A pool robot's brush rollers are PVC tubes, 40 mm outside and 36 mm inside. Each tube end needs a piece that joins it to its drive or bearing spigot. One design must serve all four ends, so 160,000 a year.

Set zero at the piece's outermost face. The tube ends 2 mm in from there. Soft brush sleeves 2.2 mm thick cover the tube right to its end and must not creep off.

The spigot is a hexagon, 15.9 mm across flats at zero and 15.5 mm near its tip, 16 mm long, with a 4.2 mm thread-forming screw through its middle. Wheel and roller must come apart for service.

If one track jams, the full motor torque arrives here: 7.4 N m. The roller works submerged in chlorinated water and must not hold air, which would make the robot float.

The joint must pass 7.4 N m yet come apart on one side only. So the tube side is glued and the spigot side is screwed. ABS moulds accurately and bonds to PVC with solvent cement.

The plug enters the tube by 18 mm. It fits closely at the flange and tapers inward, which helps it in and leaves room for glue. Over 17 mm of bond, the shear stress is 7,400 / (1,920 × 18) = 0.2 MPa.

The hexagon socket is 16.1 mm across flats at its mouth and tapers with the spigot, leaving about 0.1 mm at each flat. At full torque its flats see about 11 MPa. Its wall is about 2.3 mm thick, separate from the plug's outer wall, so neither is thick enough to sink. A boss behind it takes the screw.

The 44 mm flange covers the ends of the brush sleeves but for their outer 0.2 mm, which is enough to stop them. Three 3.6 mm holes through it flood the tube, except for about 11 ml of air that can stay above them. This lifts each roller by 0.1 N, too little to float a robot that weighs about 3.5 N in water. A chamfer guides the spigot in.

The model, in build123d:

```python
"""Roller end. Its outer face lies on z = 0."""

import math
from build123d import *

TUBE_D = 40
TUBE_WALL = 2
HEX = 16
HEX_DEPTH = 16
BIG = (4.2, 3.3, 8.4)


def polar(radius, angle, about=(0, 0)):
    return about[0] + radius * math.cos(math.radians(angle)), about[1] + radius * math.sin(math.radians(angle))


def counter_clockwise(points):
    return points if sum(a[0] * b[1] - a[1] * b[0] for a, b in zip(points, [*points[1:], points[0]])) > 0 else points[::-1]


def outline(points, radius=0):
    """A closed polygon as a face, with its corners rounded."""
    face = Face(Wire.make_polygon([(*p, 0) for p in counter_clockwise(points)]))
    return face.fillet_2d(radius, face.vertices()) if radius else face


def circle(d, at=(0, 0)):
    return Face(Wire.make_circle(d / 2, Plane((*at[:2], 0))))


def hexagon(flats):
    return outline([polar(flats / math.sqrt(3), 60 * k) for k in range(6)])


def beside(line, by, closed=False):
    """The polyline that runs at a distance to the left of another."""
    ways = [(Vector(*b) - Vector(*a)).normalized() for a, b in zip(line, [*line[1:], line[0]] if closed else line[1:])]
    pairs = zip([ways[-1], *ways], ways) if closed else zip([ways[0], *ways], [*ways, ways[-1]])
    steps = [Vector(-a.Y - b.Y, a.X + b.X) * (by / (1 + a.dot(b))) for a, b in pairs]
    return [(p[0] + s.X, p[1] + s.Y) for p, s in zip(line, steps)]


def inset(points, by):
    """A counter-clockwise polygon, smaller all round."""
    return beside(points, by, closed=True)


def prism(sketch, z0, z1, draft=1.0, on=Plane.XY):
    """The sketch drawn from height z0 to z1, narrowing on its way by the draft."""
    way = Vector(0, 0, abs(z1 - z0))
    edges = sketch.outer_wire().order_edges()
    if draft and all(edge.geom_type == GeomType.LINE for edge in edges):
        corners = counter_clockwise([tuple(edge @ 0)[:2] for edge in edges])
        solid = between(outline(corners), 0, outline(inset(corners, way.Z * math.tan(math.radians(draft)))), way.Z)
    else:
        solid = Solid.extrude_taper(sketch, way, draft) if draft else Solid.extrude(sketch, way)
    return (solid.mirror(Plane.XY) if z1 < z0 else solid).moved(on.location * Location((0, 0, z0)))


def between(first, z0, second, z1, on=Plane.XY):
    return Solid.make_loft([(on.offset(z) * sketch).outer_wire() for sketch, z in ((first, z0), (second, z1))], ruled=True)


def listed(things):
    return things if isinstance(things, list) else [things]


def pad(sketches, z0, z1, draft=1.0, on=Plane.XY):
    add([prism(sketch, z0, z1, draft, on) for sketch in listed(sketches)])


def pocket(sketches, z0, z1, draft=1.0, on=Plane.XY):
    cut([prism(sketch, z0, z1, draft, on) for sketch in listed(sketches)])


def drill(places, d, z0, z1, on=Plane.XY):
    """Holes that plain core pins form."""
    pocket([circle(d, at) for at in listed(places)], z0, z1, 0, on)


def cut(solids):
    add(solids, mode=Mode.SUBTRACT)


def pilot(places, d, z0, z1, on=Plane.XY):
    """Deep holes on tapered pins; d holds half way down."""
    pocket([circle(d + abs(z1 - z0) * 0.012, at) for at in listed(places)], z0, z1, 0.7, on)


def turned(profile):
    """A profile of radius and height, revolved about z."""
    return Solid.revolve(Plane.XZ * outline(profile), 360, Axis.Z)


def post(d, at, z0, z1, draft=1.0, on=Plane.XY):
    """A round post of diameter d at z1 that thickens toward its root at z0."""
    return prism(circle(d + 2 * abs(z1 - z0) * math.tan(math.radians(draft)), at), z0, z1, draft, on)


def lead_in(section, z, way, by=0.8):
    """A bore's chamfer at its mouth z; section gives the outline, so much over size, and way points into the bore."""
    cut(between(section(2 * by), z, section(-0.4), z + way * (by + 0.2)))


r, floor = TUBE_D / 2 - TUBE_WALL, -HEX_DEPTH - 2.5
with BuildPart() as part:
    add(turned([(0, 0), (r + 4, 0), (r + 4, -2), (r - 0.02, -2), (r - 0.22, -19), (r - 0.7, -20), (r - 2.1, -20), (r - 2.4, -2), (0, -2)]))
    pad(hexagon(HEX + 4.6), -2, floor, 0.6)
    add(post(BIG[2], (0, 0), floor, floor - 11))
    pocket(hexagon(HEX + 0.1), 0, -HEX_DEPTH, 0.6)
    lead_in(lambda over: hexagon(HEX + 0.1 + over), 0, -1)
    pilot((0, 0), BIG[1], -HEX_DEPTH, floor - 12)
    drill([polar(13, 30 + 120 * k) for k in range(3)], 3.6, 0, -2)  # they flood the tube

result = part.part
```
